- One link of a toy vehicle's track. Children join links into a loop and open it again without tools.
- It hinges to an equal link at each end and bends 36 degrees at each hinge round a wheel.
- The wheels have ten teeth, 4.4 mm wide and 41 mm over the tips. The notches between them have a radius of 1.8 mm and their floors lie 18.1 mm from the axis. Beside the teeth is a drum of 30 mm.
- Beside the loop, the frame stands 20.1 mm inboard of the track's middle.
- Pieces of the 8 mm system should pin onto the tread: 4.9 mm holes, recess 6.2 x 0.75 mm.
- Highest pull along the track: 2.6 N.
- Runs dry on carpet and hard floors.
- 7.4 million a year, so every added piece or operation counts.

At this volume a separate hinge pin is out, so the hinge is moulded on. Acetal is springy enough to snap and slides on itself without grease.

A 3.0 mm bar drops into the wheel's notches and sits 19.6 mm from the axis. Ten links round that circle give a pitch of 12.13 mm. The bar is 5 mm long between its cheeks, which leaves 0.3 mm beside each face of a tooth.

Stubs of 2.4 mm stand out beyond the cheeks and snap 0.6 mm deep into the next link's 2.6 mm eyes. A ramp in each eye's cheek leads them in, and the plate is notched to give the cheek 0.75 mm to spring. Under 2.6 N the stubs bear with about 1 MPa.

The plate is 38 mm wide and recessed to 1.1 mm between ribs. Two pin holes lie 16 mm apart. Two slides form the eyes.

The model, in FreeCAD:

```python
"""Track link. Hinges along x at y = 0 (bar and stubs) and y = EYE_AT (eyes); the tread faces +z."""

import math

import FreeCAD as App
import Part
from FreeCAD import Vector

PITCH = 8
HOLE_D, RECESS_D, RECESS_DEEP = 4.9, 6.2, 0.75
BOSS_D = 7.8  # the wall round a pin hole
LINK_PITCH = 12.13
LINK_W = 38
LINK_GAP = 1.7
LINK_UNDER, LINK_FLOOR, LINK_TOP, LINK_RIB = 2.0, 3.1, 4.3, 1.1
CHEEK_R, CHEEK_T, CHEEK_X, CHEEK_PLAY = 3.0, 1.4, 2.5, 0.1
CHEEK_SPREAD = 0.75  # room in the next link's plate for an eye's cheek as it springs over the stub
BAR_D, STUB_D, EYE_D = 3.0, 2.4, 2.6
EYE_AT = LINK_PITCH - (EYE_D - STUB_D) / 2  # a pulled stub bears on the far side of its eye
STUB_GRIP, STUB_EDGE, EYE_LAND = 0.6, 0.1, 0.3  # a square-ended stub rides up a ramp in the next link's cheek and snaps into a closed eye


def slab(width, depth, x, y, low, high):
    """A box centred on (x, y), from low to high in z."""
    return Part.makeBox(width, depth, high - low, Vector(x - width / 2, y - depth / 2, low))


def prism(points, way):
    """The polygon through the points, extruded along a vector."""
    return Part.Face(Part.makePolygon(points + points[:1])).extrude(way)


def link_plate():
    """A track link's plate, notched for the cheeks of its neighbours."""
    inner, notch = CHEEK_X + CHEEK_T, CHEEK_PLAY + CHEEK_T + CHEEK_SPREAD
    plate = slab(LINK_W, LINK_PITCH - LINK_GAP, 0, LINK_PITCH / 2, LINK_UNDER, LINK_TOP)
    plate = plate.makeFillet(0.6, [e for e in plate.Edges if e.BoundBox.ZLength > 1])
    plate = plate.cut(slab(2 * (inner + CHEEK_PLAY), 2 * (CHEEK_R + 0.4), 0, LINK_PITCH, LINK_UNDER, LINK_TOP))
    for side in (1, -1):
        plate = plate.cut(slab(notch, 2 * CHEEK_R, side * (inner + notch / 2), 0, LINK_UNDER, LINK_TOP))
    return plate.fuse(slab(2 * inner, 2 * CHEEK_R - 1, 0, 0, LINK_UNDER, LINK_TOP)).removeSplitter()


def bar_cheek(x, thick):
    """A cheek that holds the bar, from x on."""
    r = CHEEK_R - 0.5
    turn = 2 * math.atan2(1, 3.5)  # the round ends where it meets the sloping underside
    start, end = Vector(x, -r, 0), Vector(x, r * math.sin(turn), -r * math.cos(turn))
    low = Vector(x, -r * math.sqrt(0.5), -r * math.sqrt(0.5))
    rest = Part.makePolygon([
        end,
        Vector(x, 3.5, -1.5),
        Vector(x, LINK_PITCH / 2, 0.5),
        Vector(x, LINK_PITCH / 2, LINK_UNDER),
        Vector(x, -r, LINK_UNDER),
        start,
    ])
    outline = Part.Wire([Part.Arc(start, low, end).toShape()] + rest.Edges)
    return Part.Face(outline).extrude(Vector(thick, 0, 0))


def eye_cheek(x, thick):
    """A cheek with an eye for the next link's stub, from x on."""
    # drawn flat, then stood up: x to y, y to z, z to x
    cheek = prism([
        Vector(CHEEK_R + 1, LINK_UNDER, 0),
        Vector(CHEEK_R + 1, 0, 0),
        Vector(LINK_PITCH - 1, -2.8, 0),
        Vector(LINK_PITCH - 1, LINK_UNDER, 0),
    ], Vector(0, 0, thick))
    cheek = cheek.fuse(Part.makeCylinder(CHEEK_R, thick, Vector(LINK_PITCH, 0, 0))).removeSplitter()
    cheek = cheek.cut(Part.makeCylinder(EYE_D / 2, thick, Vector(EYE_AT, 0, 0)))
    stand = App.Placement(Vector(x, 0, 0), App.Rotation(Vector(1, 1, 1), 120))
    return cheek.transformed(stand.toMatrix())


def eye_ramps():
    """The room of the ramps on which a stub spreads the cheeks, from above or below; they end short of the eye."""
    face, land = CHEEK_X + CHEEK_T + CHEEK_PLAY, EYE_D / 2 + EYE_LAND
    half = [(face, land), (face + STUB_GRIP, CHEEK_R), (face + STUB_GRIP, 2 * LINK_TOP)]
    outline = half + [(-x, z) for x, z in reversed(half)]
    return [
        prism([Vector(x, EYE_AT - EYE_D / 2, way * z) for x, z in outline], Vector(0, EYE_D, 0))
        for way in (1, -1)
    ]


inner, middle, long = CHEEK_X + CHEEK_T, LINK_PITCH / 2, LINK_PITCH - LINK_GAP
outer = inner + CHEEK_PLAY
link = link_plate()

floor, above = LINK_FLOOR, LINK_FLOOR + LINK_TOP
tread = slab(2 * PITCH, 3.6, 0, middle - 0.2, floor, above)
pockets = [slab(2 * (inner - LINK_RIB), 2.6, 0, 1.2, floor, above)]
for side in (1, -1):
    for end in (1, -1):
        pockets.append(slab(
            LINK_W / 2 - 2 - PITCH, (long - 3 * LINK_RIB) / 2,
            side * (PITCH + LINK_W / 2 - 2) / 2, middle + end * (long - LINK_RIB) / 4,
            floor, above,
        ))
tread = tread.multiFuse(pockets)
for x in (PITCH, -PITCH):
    tread = tread.cut(Part.makeCylinder(BOSS_D / 2, LINK_TOP, Vector(x, middle, LINK_FLOOR)))
link = link.cut(tread)

for side in (1, -1):
    bevel = [Vector(side * (LINK_W / 2 + x), 0, LINK_TOP + z) for x, z in [(-1.3, 0), (0, -1.3), (0, 0)]]
    link = link.cut(prism(bevel, Vector(0, LINK_PITCH, 0)))
nose = [
    Vector(-inner, -0.5, LINK_TOP),
    Vector(-inner, -CHEEK_R, LINK_TOP),
    Vector(-inner, -CHEEK_R, LINK_FLOOR - 0.4),
]
link = link.cut(prism(nose, Vector(2 * inner, 0, 0)))

for x in (PITCH, -PITCH):
    link = link.cut(Part.makeCylinder(HOLE_D / 2, LINK_TOP + 1, Vector(x, middle, 0)))
    link = link.cut(Part.makeCylinder(RECESS_D / 2, 2 * RECESS_DEEP, Vector(x, middle, LINK_TOP - RECESS_DEEP)))

hinge = []
for x in (CHEEK_X, -inner):
    hinge.append(bar_cheek(x, CHEEK_T))
for x in (outer, -outer - CHEEK_T):
    hinge.append(eye_cheek(x, CHEEK_T))
for x in (inner, -outer):  # the cheeks are one where they lie side by side
    hinge.append(bar_cheek(x, CHEEK_PLAY).common(eye_cheek(x, CHEEK_PLAY)))

front, back = Vector(-CHEEK_X, -BAR_D / 2, 0), Vector(-CHEEK_X, BAR_D / 2, 0)
bar_round = Part.Arc(front, Vector(-CHEEK_X, 0, -BAR_D / 2), back).toShape()
bar_web = Part.makePolygon([
    back,
    Vector(-CHEEK_X, BAR_D / 2, LINK_UNDER),
    Vector(-CHEEK_X, -BAR_D / 2, LINK_UNDER),
    front,
])
bar = Part.Face(Part.Wire([bar_round] + bar_web.Edges)).extrude(Vector(2 * CHEEK_X, 0, 0))
hinge.append(bar)

tip, r = outer + STUB_GRIP, STUB_D / 2
stubs = Part.makeCylinder(r, 2 * tip, Vector(-tip, 0, 0), Vector(1, 0, 0))
stubs = stubs.makeChamfer(STUB_EDGE, [e for e in stubs.Edges if e.BoundBox.XLength < 0.1])
hinge.append(stubs)

link = link.multiFuse(hinge).removeSplitter()
for ramp in eye_ramps():
    link = link.cut(ramp)

result = link.removeSplitter()
Part.show(result)
```
